Please design the front cover below the working deck of a sushi machine. It keeps hands and splashes off the drive behind it, and comes off when the carriage is drawn out for cleaning.

x from the centre, y back from the nose, z up from the stand:
- It sits on a bar with its face at y = 0 and M4 threads at x = ±102, z = 90.
- Side shells begin at x = ±124. Lap over their fronts low down, but stay under the right one's step at z = 91.
- A crumb tray slides out below, up to z = 32.
- The parked carriage plate lies at z = 126 to 130. Its front is at y = 49 out to x = ±88, and slants back to y = 66 at ±110. Its pull lip, 64 wide, stands at y = 39 up to z = 144 and needs finger room.
- Under the parked plate, near the middle, the drive's forks rise and fall. They begin at y = 65. The plate is slotted for them out to x = ±22, and in front of them only the lip's foot, at z = 130, bridges the slot.

The cover is visible, in the machine's blue, and is wiped daily. 500 a year.

The shape is a front face and a sloping top, curved in one direction only. At 500 a year that doesn't justify a mould, so I cut 3 mm ABS V0 sheet flat and bend it hot over a form. The colour goes right through, so scratches don't show as they would in paint.

Two bends with a 10 mm inside radius lead from the upright face to a top that rises to z = 137 at y = 62. The cover is 246 mm wide, 1 mm clear of each shell. Between z = 34 and 86 the face widens to 292 mm and laps over the shells' fronts. Its lower edge clears the tray by 2 mm.

The top would foul the carriage plate, so out to x = ±92 it is cut back to y = 44. Out to ±55 the pull lip needs finger room too. Cutting the top back to y = 23 there would give it, but a finger could then pass beside the lip and under the plate to the forks, 16 mm behind the plate's front.

So the middle stays on as a tongue, 104 mm wide between two 3 mm slits. It is bent down by 20° at y = 23, over the same radius, and ends under the plate at y = 60, 5 mm short of the forks. That closes the way in to 2.6 mm under the plate's front and 6.4 mm under the lip, 23 mm in front of the forks. At the slits' open ends it is about 7 mm, over 30 mm from them. ISO 13857 asks for 20 mm behind a slot of 6 to 8 mm. Fingers keep 20 mm of depth in front of the lip and 23 mm beside it, and the cover still draws straight off to the front.

CAD program (build123d, mm):

```python
"""Nose cover."""

import math
from build123d import *

def polar(centre, distance, angle):
    return centre[0] + distance * math.cos(math.radians(angle)), centre[1] + distance * math.sin(math.radians(angle))


def heading(a, b):
    return math.degrees(math.atan2(b[1] - a[1], b[0] - a[0]))


SHELL_T = 3
NOSE_PATH = [(-SHELL_T, 34), (-SHELL_T, 104), (13, 121), (62, 137)]
NOSE_W, NOSE_WING_W, NOSE_WING_TOP, NOSE_BEND = 246, 292, 86, 10
NOSE_NOTCH = [(112, 0), (92, -19, 4), (55, -19, 4), (55, -46, 1.4), (52, -46, 1.4), (52, -44)]  # it ends in a slit along each side of the tongue
TONGUE_BEND, TONGUE_DROP, TONGUE_L = -41, 20, 37  # the tongue keeps fingers from the forks under the carriage plate
BAR_SCREW_X = 102
NOSE_BAR_Z = 90


def outline(corners):
    """A face from corners (u, v) or (u, v, radius)."""
    points, arcs = [Vector(*c[:2]) for c in corners], []
    for k, corner in enumerate(corners):
        here, radius = points[k], corner[2] if len(corner) > 2 else 0
        back, on = (points[k - 1] - here).normalized(), (points[(k + 1) % len(points)] - here).normalized()
        half = math.radians(back.get_angle(on)) / 2
        reach = radius / math.tan(half)
        arcs.append((here + back * reach, here + (back + on).normalized() * (radius / math.sin(half) - radius), here + on * reach) if radius else (here, None, here))
    edges = []
    for (start, middle, end), following in zip(arcs, arcs[1:] + arcs[:1]):
        edges += [Edge.make_three_point_arc(start, middle, end)] if middle else []
        edges += [Edge.make_line(end, following[0])] if (following[0] - end).length > 1e-6 else []
    face = Face(Wire(edges))
    return face if face.normal_at().Z > 0 else -face


def turn_at(corners, k):
    a, b, c = corners[k - 1], corners[k], corners[(k + 1) % len(corners)]
    return (heading(b, c) - heading(a, b) + 180) % 360 - 180


def strip(path, t, radius):
    """The section of a bent sheet: path is one face, and the metal lies on its left."""
    near, far = [path[0]], [polar(path[0], t, heading(path[0], path[1]) + 90)]
    for k in range(1, len(path) - 1):
        turn = turn_at(path, k)
        near.append((*path[k], radius + t * (turn > 0)))
        far.append((*polar(path[k], t / math.cos(math.radians(turn / 2)), heading(path[k - 1], path[k]) + 90 + turn / 2), radius + t * (turn < 0)))
    return outline(near + [path[-1], polar(path[-1], t, heading(path[-2], path[-1]) + 90)] + far[::-1])


def box(u0, v0, u1, v1, radius=0):
    return [(u0, v0, radius), (u1, v0, radius), (u1, v1, radius), (u0, v1, radius)]


def side(x):
    """The plane of (y, z) pairs at x."""
    return Plane.YZ.offset(x)


def front(y):
    """The plane of (x, z) pairs at y; it looks toward the nose."""
    return Plane.XZ.offset(-y)


def slab(plane, shape, t, mode=Mode.ADD):
    """Extrudes corners or a face from the plane."""
    extrude(plane * (outline(shape) if isinstance(shape, list) else shape), t, dir=plane.z_dir, mode=mode)


def holes(plane, spots, d, depth, point=False):
    """Holes from the plane along its normal (against it, if depth is negative); point leaves the drill's cone."""
    way, cone = math.copysign(1, depth), d / 2 / math.tan(math.radians(59)) if point else 0
    drill = Solid.revolve(Plane.XZ * outline([(0, 0), (d / 2, 0), (d / 2, depth), (0, depth + way * cone)]), 360, Axis.Z)
    add([plane * Pos(*spot) * drill for spot in spots], mode=Mode.SUBTRACT)


rise = math.radians(heading(*NOSE_PATH[-2:]))
top = Plane((0, *NOSE_PATH[-1]), x_dir=(1, 0, 0), z_dir=(0, -math.sin(rise), math.cos(rise)))
notch = [(NOSE_NOTCH[0][0] + 2, 2), *NOSE_NOTCH[1:]]
(half, root), slope = NOSE_NOTCH[-1], math.degrees(rise)
bend = polar(NOSE_PATH[-1], TONGUE_BEND, slope)
tongue = [polar(bend, TONGUE_L, slope - TONGUE_DROP), bend, polar(NOSE_PATH[-1], root, slope)]
with BuildPart() as cover:
    slab(side(-NOSE_W / 2), strip(NOSE_PATH[::-1], SHELL_T, NOSE_BEND), NOSE_W)
    slab(front(0), box(-NOSE_WING_W / 2, NOSE_PATH[0][1], NOSE_WING_W / 2, NOSE_WING_TOP, 8), SHELL_T)
    slab(top.offset(1), notch + [(-p[0], *p[1:]) for p in notch[::-1]], -SHELL_T - 2, Mode.SUBTRACT)
    slab(side(-half), strip(tongue, SHELL_T, NOSE_BEND), 2 * half)
    fillet([e for e in cover.edges() if abs(abs(e.center().X) - half) < 0.1 and e.center().Y > tongue[0][0] - 1], 4)  # the tongue's free corners
    holes(front(0), [(s * BAR_SCREW_X, NOSE_BAR_Z) for s in (-1, 1)], 4.5, SHELL_T)

result = cover.part
```
